This is the cap that closes a robot's rear end between its deck plate and an open slot for the scanners. Heights are from the ground, x and y from the robot's centre, y to the rear.

- Deck plate: underside at 352, edge at x ±322 and y 472, corner radius 112. It must seat on the frame, never on your part.
- Supports: top faces at 292, M4 nuts at (±165, 371) and (±226, 347). Nothing may hang below 292.
- Side covers begin at y = 334.4.
- Keep x ±218 open up to y = 363 for wiring.
- Light-cover tabs, 20 x 2, stand 2.5 into your part at (±110, 394).
- A stop button at x = 0 and a key switch 49 beside it, both with 19 mm threads, at height 332. The stop takes a 300 N blow; a fixed bar with its face at y = 468.4, from height 346 up to the plate, backs your upper edge.

Painted white, 300 a year, little money for tools.

The cap has a wall, two round corners and a floor flange in one piece, 644 mm wide. An injection mould of that size is hard to justify for 300 a year. Vacuum forming needs one simple tool, so the cap is formed from ABS and trimmed on a router.

Forming asks for draft. The wall leans 3°, flush with the deck plate's edge at the top and 3.1 mm further in at the bottom. The bend into the flange has a 3 mm inside radius. The wall is 3 mm thick and trimmed 1.5 mm below the plate, so the plate always seats on the frame.

The flange carries four 4.5 mm holes over the nuts and two slots of 26 x 3 mm for the tabs. It is cut away round the wiring space. The 19.25 mm button holes are drilled square to the leaning wall, so that the button collars lie flat. Under a blow the upper edge moves about 0.3 mm before the wall meets the bar's lower edge.

The model, in CadQuery:

```python
"""Rear band, the cap. Drawn half a turn round: its wall is toward -y, and +x here is the robot's -x.
The origin is at the robot's x = 0, y = 335 and height 292."""

from math import cos, radians, sin, tan
import cadquery as cq

LENGTH, WIDTH, DECK, CORNER_R = 950, 650, 360, 115
CORNER_X, CORNER_Y = WIDTH / 2 - CORNER_R, LENGTH / 2 - CORNER_R
STRIP_T = 3
BODY_R = CORNER_R - STRIP_T
BODY_Y = CORNER_Y + BODY_R
BAND_Z = 292
SEAM_Y = 335
TOP_T = 8
TOP_Z = DECK - TOP_T
BAND_T, BAND_DRAFT, BAND_BEND = 3, 3, 3
BAND_H = TOP_Z - BAND_Z
BAND_GAP = 1.5  # under the top plate, so that it seats on the frame and never on the band
BUTTON_Z, BUTTON_X, BUTTON_HOLE = 332, 49, 19.25
CORE_Y = 395
DIFFUSER_T = 2
DIFFUSER_TAB_X = (-110, 110)
BAND_SLOT = (26, 3)
WELL_X = 218
WELL_Y = 363
CHANNEL_LINE = 8
SIDE_NUT_Y = (-347, -200, 200, 347)
END_NUT_X = (-165, 165)
CLEAR = {3: 3.4, 4: 4.5, 5: 5.5, 6: 6.6, 8: 9}  # ISO 273 medium


def band_body(inset):
    """The drafted tub that the cap is cut from, at y = 0."""
    sections = []
    for z in (inset, BAND_H + 10):
        r = BODY_R - inset / cos(radians(BAND_DRAFT)) - (BAND_H - z) * tan(radians(BAND_DRAFT))
        section = cq.Sketch().rect(2 * (CORNER_X + r), 2 * (CORNER_Y + r)).vertices().fillet(r).reset()
        sections.append(section.moved(cq.Location(cq.Vector(0, SEAM_Y, z))))
    return (
        cq.Workplane("XY")
        .placeSketch(*sections)
        .loft(ruled=True)
        .faces("<Z")
        .edges()
        .fillet(BAND_BEND + BAND_T - inset)
    )


BUTTON_FACE = cq.Plane(
    origin=(0, SEAM_Y - BODY_Y + (TOP_Z - BUTTON_Z) * tan(radians(BAND_DRAFT)), BUTTON_Z - BAND_Z),
    xDir=(1, 0, 0),
    normal=(0, -cos(radians(BAND_DRAFT)), -sin(radians(BAND_DRAFT))),
)
BAND_SLOTS = [(x, SEAM_Y - CORE_Y + DIFFUSER_T / 2) for x in DIFFUSER_TAB_X]  # for the diffuser's tabs
NUT_HOLES = [(x, SEAM_Y - WELL_Y - CHANNEL_LINE) for x in END_NUT_X] + [
    (s * (WELL_X + CHANNEL_LINE), SEAM_Y + SIDE_NUT_Y[0]) for s in (-1, 1)
]

envelope = (
    cq.Workplane("XY")
    .box(2 * WIDTH, LENGTH, BAND_H - BAND_GAP, centered=(True, False, False))
    .translate((0, -LENGTH, 0))
)
well = (
    cq.Workplane("XY")
    .box(2 * WELL_X, 20 - (SEAM_Y - WELL_Y), BAND_H, centered=(True, False, False))
    .edges("|Z")
    .fillet(6)
    .translate((0, SEAM_Y - WELL_Y, 0))
)
nut_holes = cq.Workplane("XY").pushPoints(NUT_HOLES).circle(CLEAR[4] / 2).extrude(BAND_T)
button_holes = (
    cq.Workplane(BUTTON_FACE)
    .workplane(offset=-5)
    .pushPoints([(0, 0), (BUTTON_X, 0)])
    .circle(BUTTON_HOLE / 2)
    .extrude(6)
)
slots = cq.Workplane("XY").pushPoints(BAND_SLOTS).slot2D(*BAND_SLOT).extrude(BAND_T)

result = (
    band_body(0)
    .cut(band_body(BAND_T))
    .intersect(envelope)
    .cut(well)
    .cut(nut_holes)
    .cut(button_holes)
    .cut(slots)
)
```
